- First, coarse filter stage of a pool robot. It hangs inside a finer canister and takes most of 1 kg of wet leaves; the user lifts it out and tips it.
- Datum: pump axis on the centre plane, level with the canister's top shelf; y forward.
- Canister inside: half-width 112.4 mm at the shelf and 72 mm at its floor, 186 mm down. The rear wall slopes, with a round recess for the pump.
- A rubber lip above the shelf leaves an opening 233.4 mm wide, from y 0.3 to 166.7, less a rounded notch for the pump, x ±59.3 and up to y 59.3. The basket must pass it without the seal coming off.
- Water arrives through a hood at the front, x ±74, past a flap hinged 61 mm down at y 179.
- Lid stops 2.5 mm above the shelf, at x ±113.
- 40,000 a year.

The rubber lip limits the top, and the shelf must still carry the load. A flange 232.6 mm wide passes the lip with 0.4 mm on each side and rests on almost 4 mm of shelf. It is 2 mm thick, so the lid's stops clear it by 0.5 mm and hold the basket down when the robot climbs.

Below, the walls follow the canister's about 4 mm inside it, so water that leaves the coarse mesh can spread over the fine one. Small ribs under the flange centre the basket.

A spout reaches to the hood's mouth, 0.4 mm short of the canister's front wall, so that leaves can't drop between the two filters. The flange runs on over it as a bridge, and fingers lift the basket there, away from the dirt.

PP is moulded round four polyester meshes, like a frame round a screen. Three slides open the side windows and the spout. Bars over the rear mesh hold the cloth on both faces.

The model, in FreeCAD:

```python
"""Inner basket. The first filter stage hangs in the canister by its flange, and lifts out past the seal by the bridge over its spout.
The origin lies on the centre plane, 87 ahead of the pump axis and 232 below the canister's shelf; z points up."""

import math
import FreeCAD as App
import Part
from FreeCAD import Vector

THIN = 2
DRAFT = 0.6
FAR = 320  # beyond every piece
BASKET_STOPS = (-50, 40)
CANISTER_RIM = [(120, 83, 9), (120, -90, 9), (56, -90, 9), (56, -31, 49)]
CANISTER_Z, INLET_Z, BASKET_INSET, MESH_T = (44, 232), 165, 6, 0.2
CANISTER_SIDE = [(74, CANISTER_Z[0]), (114.5, CANISTER_Z[1])]
CANISTER_SLOPE = [(44, CANISTER_Z[0]), (-80, 188)]
CANISTER_FRONT = [(63, CANISTER_Z[0]), (65.5, INLET_Z)]
HOOD_X = 74
INLET_HINGE = (92, 171)
LIP_REACH = 3.3
WINDOWS = {"side": [(56, 56), (43.5, 56), (-71, 189), (-74, 218), (58, 218)], "rear": [(66, 35), (95, -72), (73, -72), (71, -50), (55, -27), (26, -12)],
           "front": [(87, 150), (67, 56)]}
INLET_FLAP_L = 25
PUMP_Y = -87


def slope(length, angle=DRAFT):
    """How far a drafted face leans over a length."""
    return abs(length) * math.tan(math.radians(angle))


def spot(axis, u, v, w):
    """The point (u, v) of a sketch that lies across an axis at w."""
    return Vector(*{"x": (w, u, v), "y": (u, w, v), "z": (u, v, w)}[axis])


def rect(u0, u1, v0, v1, r=0):
    return [(u0, v0, r), (u1, v0, r), (u1, v1, r), (u0, v1, r)]


def about(centre, size, r=0):
    return rect(centre[0] - size[0] / 2, centre[0] + size[0] / 2, centre[1] - size[1] / 2, centre[1] + size[1] / 2, r)


def whole(half):
    """A symmetric outline from its right half."""
    return [*half, *((-u, *rest) for u, *rest in reversed(half))]


def corners(points):
    """Each corner of an outline with its radius and the directions in and out."""
    flat = [Vector(p[0], p[1], 0) for p in points]
    for k, p in enumerate(flat):
        yield p, (*points[k], 0)[2], (p - flat[k - 1]).normalize(), (flat[(k + 1) % len(flat)] - p).normalize()


def grown(points, by):
    """An outline offset outward."""
    hand = math.copysign(1, sum(a[0] * b[1] - a[1] * b[0] for a, b in zip(points, [*points[1:], points[0]])))
    out = []
    for p, r, a, b in corners(points):
        q = p + Vector(a.y + b.y, -a.x - b.x, 0) * (hand * by / (1 + a.dot(b)))
        out.append((q.x, q.y, r and max(r + by * math.copysign(1, hand * a.cross(b).z), 0.3)))
    return out


def sketch(axis, points, at=0):
    """A face across an axis from corners (u, v) or (u, v, radius)."""
    runs = []
    for p, r, a, b in corners(points):
        half = a.getAngle(b) / 2
        run = [p - a * (r * math.tan(half)), p + (b - a).normalize() * (r * (1 / math.cos(half) - 1)), p + b * (r * math.tan(half))] if r else [p]
        runs.append([spot(axis, q.x, q.y, at) for q in run])
    edges = []
    for run, following in zip(runs, [*runs[1:], runs[0]]):
        if len(run) > 1:
            edges.append(Part.Arc(*run).toShape())
        edges.append(Part.LineSegment(run[-1], following[0]).toShape())
    return Part.Face(Part.Wire(edges))


def ruled(*sections):
    """A straight loft through sections whose sides are parallel; its flat sides become true planes."""
    faces = []
    for face in Part.makeLoft([section.OuterWire for section in sections], True, True).Faces:
        flat = all(edge.Length - edge.Vertexes[0].Point.distanceToPoint(edge.Vertexes[-1].Point) < 1e-6 for edge in face.Edges)
        if flat:
            points = [vertex.Point for vertex in face.OuterWire.OrderedVertexes]
            face = Part.Face(Part.makePolygon([*points, points[0]]))
        faces.append(face)
    skin = Part.Compound(faces)
    skin.sewShape()
    return Part.Solid(skin.Shells[0])


def prism(axis, points, start, end, draft=0):
    """An outline extruded along an axis; with draft it narrows toward the end."""
    if not draft:
        return sketch(axis, points, start).extrude(spot(axis, 0, 0, end - start))
    return ruled(sketch(axis, points, start), sketch(axis, grown(points, -slope(end - start, draft)), end))


def box(x0, x1, y0, y1, z0, z1):
    return Part.makeBox(x1 - x0, y1 - y0, z1 - z0, Vector(x0, y0, z0))


def pair(*solids):
    """Features of the right side with their mirror images."""
    return [*solids, *(solid.mirror(Vector(0, 0, 0), Vector(1, 0, 0)) for solid in solids)]


def onward(line, z):
    """The point of a straight line of the canister at a height."""
    (a, low), (b, high) = line
    return a + (b - a) * (z - low) / (high - low), z


def basket(depth, step):
    """The canister's outer shape, or what lies a depth inside; with step, the front steps out at the height of the hood."""
    front = [CANISTER_FRONT[1], (77, INLET_Z), (78, 260)] if step else [onward(CANISTER_FRONT, 260)]
    side = [*CANISTER_SLOPE[::-1], CANISTER_FRONT[0], *front, (-87, 260)]
    notch = whole([(63.5, PUMP_Y + 63.5, 61), (63.5, -130)])
    across = whole([onward(CANISTER_SIDE, 260), CANISTER_SIDE[0]])
    body = prism("x", grown(side, -depth), -FAR, FAR).common(prism("y", grown(across, -depth), -FAR, FAR))
    return body.cut(prism("z", grown(notch, depth), 90, 270, DRAFT))


def mesh_plane(face, depth):
    """The inner face of a wall whose outside lies a depth under the canister's; z points out of the canister."""
    (a, low), (b, high) = {"side": CANISTER_SIDE, "rear": CANISTER_SLOPE, "front": CANISTER_FRONT}[face]
    if face == "side":
        origin, up, across = Vector(a, 0, low), Vector(b - a, 0, high - low), Vector(0, 1, 0)
    else:
        origin, up, across = Vector(0, a, low), Vector(0, b - a, high - low), Vector(1 if face == "rear" else -1, 0, 0)
    normal = across.cross(up).normalize()
    return App.Placement(origin - normal * (depth + THIN), App.Rotation(across, normal.cross(across), normal, "ZXY"))


def window(face, depth):
    """A wall's window and the axis along which it is drawn."""
    return ({"side": "x", "rear": "z", "front": "y"}[face],
            grown(WINDOWS[face] if face == "side" else whole(WINDOWS[face]), -depth * (0.75 if face == "rear" else 0.9)))


def mesh_outline(face, depth):
    """A mesh panel in the flat: its window with a margin that is moulded in."""
    (axis, outline), plane = window(face, depth), mesh_plane(face, depth)
    way, normal = spot(axis, 0, 0, 1), plane.Rotation.multVec(Vector(0, 0, 1))
    points = [spot(axis, u, v, 0) for u, v, _ in outline]
    flat = [plane.inverse().multVec(p + way * ((plane.Base - p).dot(normal) / way.dot(normal))) for p in points]
    return [(round(u, 1), round(v, 1), 1) for u, v, _ in grown([(p.x, p.y) for p in flat], 2.5)]


def mesh(face, depth, place, start=0, end=MESH_T):
    return prism("z", mesh_outline(face, depth), start, end).transformed(place.toMatrix())


def meshes(depth):
    """Room for the mesh panels; at the sides it reaches 1 into the open basket."""
    right = mesh_plane("side", depth)
    flip = lambda v: Vector(-v.x, v.y, v.z)
    across, up, normal = (right.Rotation.multVec(v) for v in (Vector(1, 0, 0), Vector(0, 1, 0), Vector(0, 0, 1)))
    # On the left, z points into the basket
    left = App.Placement(flip(right.Base), App.Rotation(across, flip(up), flip(normal) * -1, "ZXY"))
    return [mesh("side", depth, right, -1, MESH_T), mesh("side", depth, left, -MESH_T, 1),
            *(mesh(face, depth, mesh_plane(face, depth)) for face in ("rear", "front"))]


def window_bars(face):
    return {"side": [box(-FAR, FAR, -6, 0, 0, FAR), box(-FAR, FAR, -FAR, FAR, 178, 184)],
            "rear": [box(-4, 4, -FAR, FAR, -FAR, FAR), box(-FAR, FAR, -56, -50, -FAR, FAR)], "front": [box(-4, 4, -FAR, FAR, 0, FAR)]}[face]


def window_cut(face, depth):
    """What opens a wall's window outward, less the bars across it."""
    (axis, outline), plane = window(face, depth), mesh_plane(face, depth)
    outside = box(-FAR, FAR, -FAR, FAR, MESH_T / 2, FAR).transformed(plane.toMatrix())
    return prism(axis, outline, -FAR, FAR).common(outside).cut(window_bars(face))


def basket_inlet():
    return prism("y", rect(-HOOD_X, HOOD_X, INLET_Z + 2 * THIN + 0.6, CANISTER_Z[1], 3), 55, 130, -DRAFT)


top, room, flap_tip = CANISTER_Z[1], basket(THIN + 0.4, True), INLET_HINGE[0] - INLET_FLAP_L
flange = grown(whole(CANISTER_RIM), -LIP_REACH - 0.4)
inner = basket(BASKET_INSET, False).cut(box(-FAR, FAR, -FAR, FAR, top + THIN, FAR))
inner = inner.fuse(prism("z", flange, top, top + THIN)).removeSplitter()

# The spout leads all water from the hood into the basket; ribs centre the basket
spout = prism("z", rect(-HOOD_X - 2.8, HOOD_X + 2.8, 55, 90), top, INLET_Z + THIN + 0.5, DRAFT)
spout = spout.common(room).cut(box(-HOOD_X, HOOD_X, flap_tip - 1, FAR, 0, INLET_Z + 8))
inner = inner.fuse(spout).removeSplitter()
ribs = *(about((110, y), (14, 1.6)) for y in BASKET_STOPS), about((88, -80), (1.6, 14))
inner = inner.fuse(pair(*(prism("z", outline, top, top - 10, 1).common(room) for outline in ribs))).removeSplitter()

inner = inner.cut(basket(BASKET_INSET + THIN, False))
inner = inner.cut([*pair(window_cut("side", BASKET_INSET)), window_cut("rear", BASKET_INSET), window_cut("front", BASKET_INSET), basket_inlet()])
over_mesh = prism("z", grown(window("rear", BASKET_INSET)[1], 2.6), 0, FAR).common(
    box(-FAR, FAR, -FAR, FAR, -1, 0.5).transformed(mesh_plane("rear", BASKET_INSET).toMatrix()))
inner = inner.fuse([bar.common(over_mesh) for bar in window_bars("rear")]).removeSplitter()
for panel in meshes(BASKET_INSET):
    inner = inner.cut(panel)

result = inner.removeSplitter()
Part.show(result)
```
